Fingers squeeze this lever to drive a caulking gun. Positions are from its pivot, x rearward and z up, with the gun at rest.

- Pivot: a 6 mm rivet across a handle 19.6 mm wide inside.
- Drive pin: a 5 mm rivet at x 6.9, z 10.4, flush outside. It passes through a spacer tube 7 mm across and 16.2 mm long, which the part must clamp.
- The spacer pushes a plate forward, with up to 1,300 N.
- Fingers press with up to 165 N, and the thrust needs 8:1.
- At mid-length the fingers start at most 80 mm from the handle's back.
- The handle's back stops it at both ends of a 64° swing. The back leans 12° and lies 19 mm behind the pivot. Its inside corners grow from 4 mm radius there to 8 mm at the handle's tip.
- 300,000 a year; outdoor use.

With the drive pin 12.5 mm from the pivot, 8:1 puts the tip at 100 mm. A channel open to the rear suits both jobs: its web is smooth for the fingers, and its two cheeks carry pivot and pin. A progressive die folds it from 1.2 mm S235.

Halfway along, the cheeks are at least 11.5 mm deep. Even without the web they see 165 × 50/53 = 156 MPa.

It is 18.6 mm wide at the pin, which gives the 16.2 mm inside that clamps the spacer and 0.5 mm a side in the handle. It narrows to 16.5 mm at the tip, so that the closing cheeks land on the handle's rounded corners without wedging.

Round the pin each cheek has a nose of 7.8 mm radius, which meets the handle's back when the trigger is open. The pin holes are countersunk at 90° to 6.4 mm, to take flush heads.

The trigger is painted, against rust outdoors.

CAD program (OpenSCAD, mm):

```openscad
/* Trigger. The origin is the pivot. x runs to the tip, at rest 41° forward of straight down, and z from the web to the open side.
PIVOT_X, PIN_X, PLATE_X and BACK_X count rearward from the back of the barrel instead. */

$fn = 96;
eps = 0.01;
ARC_STEPS = 48;

HANDLE_T = 1.2;
BACK_X = 40;
BACK_LEAN = 12;
SLEEVE_D = 8.5;
SLEEVE_L = 7.5;
SLEEVE_SEAT = SLEEVE_D / 2 * tan(BACK_LEAN);  // a sleeve spaces the plate from the handle's back, which leans and meets it at its rim
PLATE_X = BACK_X - HANDLE_T / cos(BACK_LEAN) - SLEEVE_SEAT - SLEEVE_L;
PIVOT_X = 27;
TRIGGER_L = 100;
TRIGGER_W = 18.6;
TRIGGER_LEAN = 41;
TRIGGER_WEB = -14;
TRIGGER_T = 1.2;
TRIGGER_BEND = 1.2;
WEB_START = 3;
TRIGGER_TIP_W = 16.5;  // it narrows from the drive pin to the tip, so that its cheeks meet the handle's round back without wedging
CHEEK_FOOT = TRIGGER_WEB + TRIGGER_T + TRIGGER_BEND;
CHEEK_EDGE = [[TRIGGER_L, CHEEK_FOOT, 0], [96.5, -2, 10], [50, -2.5, 150], [0, 9.5, 15]];  // x, z, radius
PIN_ARM = 12.5;  // the drive pin from the pivot
NOSE_R = 7.8;  // the cheek round the drive pin
PIN_HOLE = 5.2;
PIN_HEAD_D = 6.4;
SPACER_D = 7;
PIN_X = PLATE_X + SPACER_D / 2;
PIN_ANGLE = asin((PIN_X - PIVOT_X) / PIN_ARM);  // behind the upright
NOSE_X = -PIN_ARM * cos(TRIGGER_LEAN - PIN_ANGLE);
NOSE_Z = -PIN_ARM * sin(TRIGGER_LEAN - PIN_ANGLE);
CHEEK_SLOPE = (TRIGGER_W - TRIGGER_TIP_W) / 2 / (TRIGGER_L - NOSE_X);
PIVOT_HOLE = 6.4;

function on_nose(angle) = [NOSE_X + NOSE_R * cos(angle), NOSE_Z + NOSE_R * sin(angle)];

// Where a straight edge from this corner of the cheek touches the round nose, as an angle about the drive pin.
function nose_angle(corner, side) =
    let (dx = corner[0] - NOSE_X, dz = corner[1] - NOSE_Z)
    atan2(dz, dx) + side * acos(NOSE_R / norm([dx, dz]));

// The arc that rounds corner b, on the way from a to c.
function rounded(a, b, c, r) =
    let (
        u = (a - b) / norm(a - b),
        v = (c - b) / norm(c - b),
        half = acos(u * v) / 2,
        centre = b + (u + v) / norm(u + v) * r / sin(half),
        first = b + u * r / tan(half) - centre,
        start = atan2(first[1], first[0]),
        turn = sign(cross(-u, v)) * (180 - 2 * half)
    )
    [for (i = [0:ARC_STEPS]) let (t = start + turn * i / ARC_STEPS) centre + r * [cos(t), sin(t)]];

// The trigger from the side. Its nose is round about the drive pin, and meets the handle's back when open.
module cheek() {
    front = [WEB_START, CHEEK_FOOT];
    last = len(CHEEK_EDGE) - 1;
    nose_top = nose_angle(CHEEK_EDGE[last], 1);
    nose_bottom = nose_angle(front, -1) + 360;
    edge = [for (c = CHEEK_EDGE) [c[0], c[1]], on_nose(nose_top)];

    rotate([90, 0, 0])
        linear_extrude(2 * TRIGGER_W, center = true)
            difference() {
                polygon(concat(
                    [front, [WEB_START, TRIGGER_WEB], [TRIGGER_L, TRIGGER_WEB], edge[0]],
                    [for (i = [1:last]) each rounded(edge[i - 1], edge[i], edge[i + 1], CHEEK_EDGE[i][2])],
                    [for (i = [0:ARC_STEPS]) on_nose(nose_top + (nose_bottom - nose_top) * i / ARC_STEPS)]
                ));
                circle(d = PIVOT_HOLE);
            }
}

// The trigger's solid U, narrower toward the tip; inset by the sheet, it is the room inside.
module trough(inset = 0) {
    r = TRIGGER_BEND + TRIGGER_T - inset;
    hull()
        for (x = [-TRIGGER_L, 2 * TRIGGER_L]) {
            y = TRIGGER_W / 2 - inset - CHEEK_SLOPE * (x - NOSE_X);
            translate([x, 0, TRIGGER_WEB + inset])
                rotate([90, 0, 90])
                    linear_extrude(eps)
                        hull() {
                            for (side = [-1, 1])
                                translate([side * (y - r), r]) circle(r);
                            translate([-y, r]) square([2 * y, TRIGGER_L - r]);
                        }
        }
}

// The drive pin's countersunk hole, down from the face of a cheek.
module pin_hole() {
    rotate_extrude()
        polygon([
            [0, -2 * TRIGGER_T],
            [PIN_HOLE / 2, -2 * TRIGGER_T],
            [PIN_HOLE / 2, -(PIN_HEAD_D - PIN_HOLE) / 2],
            [PIN_HEAD_D / 2 + eps, eps],
            [0, eps]
        ]);
}

module trigger() {
    difference() {
        intersection() {
            trough();
            cheek();
        }
        trough(TRIGGER_T);
        for (way = [1, -1])
            translate([NOSE_X, way * TRIGGER_W / 2, NOSE_Z])
                rotate([-way * 90, 0, -way * atan(CHEEK_SLOPE)])
                    pin_hole();
    }
}

trigger();
```
